The turning half of a camera head's turntable sits in a thin bearing, bore 177.8 mm and 6.35 mm deep, and all heights here are from that bearing's top face. Below, a ring gear with a 2.2 mm deep centring recess is drawn up against the bearing's inner ring by six M3 screws at 85 mm radius; above, two gimbal brackets stand at +9 mm, 88 mm either side of the axis, each with M4 screws at ±33 mm and 3 mm dowels at ±14 mm along its foot. The fixed retainer round it is 1.5 mm high, with screw heads up to 3.2 mm high from 98.6 mm radius outward, two fixed 4 mm stop pins stand 7 mm high at 101 mm radius, and a swinging column needs 150 mm clear through the middle. It carries 350 N in a bump and 4.5 N m against a stop; 40 a year.

The bearing and gear must share one axis, so the ring is turned from a 6061 blank with one 177.8 mm spigot for both. The spigot runs 2 mm past the bearing into the gear's 2.2 mm recess. That last 0.2 mm makes the screws clamp the bearing and not the spigot's end.

The flange runs from 2 to 9 mm, 0.5 mm above the retainer, and stops at 98 mm radius, just inside the screw heads. The brackets' M4 screws fall at 94 mm radius and get 7 mm of thread. Dowels fix the brackets' alignment.

A radial hole in the rim at 5.5 mm takes a 4 mm pin as the stop finger. It passes just over the screw heads and overlaps the fixed pins by 3.5 mm; the stop force is 4.5 / 0.101 = 45 N. The 162 mm bore clears the column and leaves room for leads.

The part in CadQuery (millimetres):

```python
"""Pan ring."""

import cadquery as cq

UPPER_RING_TOP = 838
PAN_PIN = (4, 16)
PAN_PIN_DEPTH = 9
PAN_PILOT = 2
PAN_BEARING = (177.8, 190.5, 6.35)
PAN_BORE, PAN_FLANGE_D, PAN_FLANGE_Z, PAN_FLANGE_T, PAN_SCREW_R = 162, 196, 840, 7, 85
RING_SCREWS = 6
RING_X = 81
WALL = 10
WALL_GAP = 2
BRACKET_X = RING_X + WALL_GAP + WALL
BRACKET_FOOT_Y = 33
DOWEL = (3, 10)
DOWEL_Y = 14
PITCH = {3: 0.5}


def tapped(body, plane, m, depth):
    """A ring of blind threads, with the tapping drill two pitches deeper."""
    for d, deep in ((m, depth), (m - PITCH[m], depth + 2 * PITCH[m])):
        body = (
            body.copyWorkplane(plane)
            .polarArray(PAN_SCREW_R, 0, 360, RING_SCREWS)
            .circle(d / 2)
            .cutBlind(deep)
        )
    return body


seat, bore, flange = PAN_BEARING[0] / 2, PAN_BORE / 2, PAN_FLANGE_D / 2
low, top, end = PAN_FLANGE_Z - UPPER_RING_TOP, PAN_FLANGE_Z + PAN_FLANGE_T - UPPER_RING_TOP, -PAN_BEARING[2] - PAN_PILOT

spigot = [(bore, end), (seat - 0.5, end), (seat, end + 0.5), (seat, 0), (seat + 2, 0), (seat + 2, low)]
ring = (
    cq.Workplane("XZ")
    .polyline([*spigot, (flange, low), (flange, top), (bore, top)])
    .close()
    .revolve(360, (0, 0, 0), (0, 1, 0))
)
ring = tapped(ring, cq.Workplane("XY", origin=(0, 0, end)), 3, 10)

upper_face = cq.Workplane("XY", origin=(0, 0, top))
bracket_width = 2 * (BRACKET_X - WALL / 2)
ring = (
    ring.copyWorkplane(upper_face)
    .rarray(bracket_width, 2 * BRACKET_FOOT_Y, 2, 2)
    .hole(4, PAN_FLANGE_T + low)  # tapped M4
    .copyWorkplane(upper_face)
    .rarray(bracket_width, 2 * DOWEL_Y, 2, 2)
    .hole(DOWEL[0], DOWEL[1] / 2 + 1)
)

pan_finger = cq.Workplane("XZ", origin=(0, flange, low + PAN_FLANGE_T / 2))
ring = ring.copyWorkplane(pan_finger).circle(PAN_PIN[0] / 2).cutBlind(PAN_PIN_DEPTH)

result = ring
```
